Hold the upper eye of a suspension damper under the deck plate of an indoor robot. 12,000 are needed a year.

- The deck plate is 8 mm aluminium. Its underside is the datum, and it can be drilled. Once it is in place, only its top can be reached.
- The damper's eye is 27.6 mm wide and 9.5 mm in radius. Its centre lies 28 mm below the datum. The damper's spring seat, 36 mm across, begins 17 mm below that centre.
- The eye turns on a 10 mm pin with 38.7 mm between its head and its clip. The damper swings a few degrees fore and aft.
- The damper pushes up with 90 N at rest and 170 N at full travel.
- A cover 10 mm below the plate leaves an opening 46 mm across and 56 mm fore and aft.
- Damp air from wet floors reaches it.

The pin fixes the width: two 5 mm cheeks 28 mm apart measure 38 mm outside. That leaves 0.7 mm of play on the pin and 0.4 mm beside the damper's eye.

One folded U of S235 does this without a weld. It is blanked and folded, then both eyes are drilled and reamed in line, because folding would not keep holes made in the flat in line to a pin's fit. Zinc plating follows.

Strength does not set the thickness: 170 N on two 10 by 5 mm bearing faces is 1.7 MPa. The thread does. The screws come from above, so the foot itself is tapped M5, 32 mm apart, and 5 mm of steel gives six turns. The foot is 48 mm long and clears the cover's opening by 4 mm at each end. The cheeks narrow toward the eye and end 12 mm beyond its centre, 5 mm short of the spring seat.

CAD program (FreeCAD, mm):

```python
"""Clevis, drawn upside down: its foot meets the deck plate's underside at z = 0, and +z points down from the plate. y runs fore and aft."""

import FreeCAD as App
import Part
from FreeCAD import Vector

SIDES = (1, -1)
CLEVIS_IN, CLEVIS_T, CLEVIS_L, CLEVIS_EYE, CLEVIS_PITCH = 28, 5, 48, 28, 32
PIN_D = 10


def both_sides(half):
    """Points of the +x half, followed by their mirror images on the way back."""
    half = [tuple(p) for p in half]
    return half + [(-p[0], *p[1:]) for p in reversed(half) if abs(p[0]) > 1e-6]


def outline(points, radius, start, end):
    """A polygon with rounded corners, drawn in y and z and extruded from start to end along x."""
    corners = [Vector(start, y, z) for y, z in points]
    face = Part.Face(Part.makePolygon(corners + corners[:1]))
    solid = face.extrude(Vector(end - start, 0, 0))
    along_x = [e for e in solid.Edges if e.BoundBox.XLength > end - start - 0.01]
    return solid.makeFillet(radius, along_x)


def block(width, bottom, top, radius, start, end):
    """A block from start to end along y, with its two lower long edges rounded."""
    solid = Part.makeBox(width, end - start, top - bottom, Vector(-width / 2, start, bottom))
    lower = [e for e in solid.Edges
             if abs(e.CenterOfMass.z - bottom) < 0.01 and abs(abs(e.CenterOfMass.x) - width / 2) < 0.01]
    return solid.makeFillet(radius, lower)


# Sheet bent at an inner radius of one thickness
part = block(CLEVIS_IN + 2 * CLEVIS_T, 0, 45, 2 * CLEVIS_T, -30, 30)
part = part.cut(block(CLEVIS_IN, CLEVIS_T, 45, CLEVIS_T, -30, 30))

part = part.common(outline(both_sides([(CLEVIS_L / 2, -8), (CLEVIS_L / 2, 20), (9, CLEVIS_EYE + 12)]), 5, -30, 30))

part = part.cut(Part.makeCylinder(PIN_D / 2, 60, Vector(-30, 0, CLEVIS_EYE), Vector(1, 0, 0)))
for s in SIDES:
    part = part.cut(Part.makeCylinder(5 / 2, CLEVIS_T, Vector(0, s * CLEVIS_PITCH / 2, 0)))

result = part.removeSplitter()
Part.show(result)
```
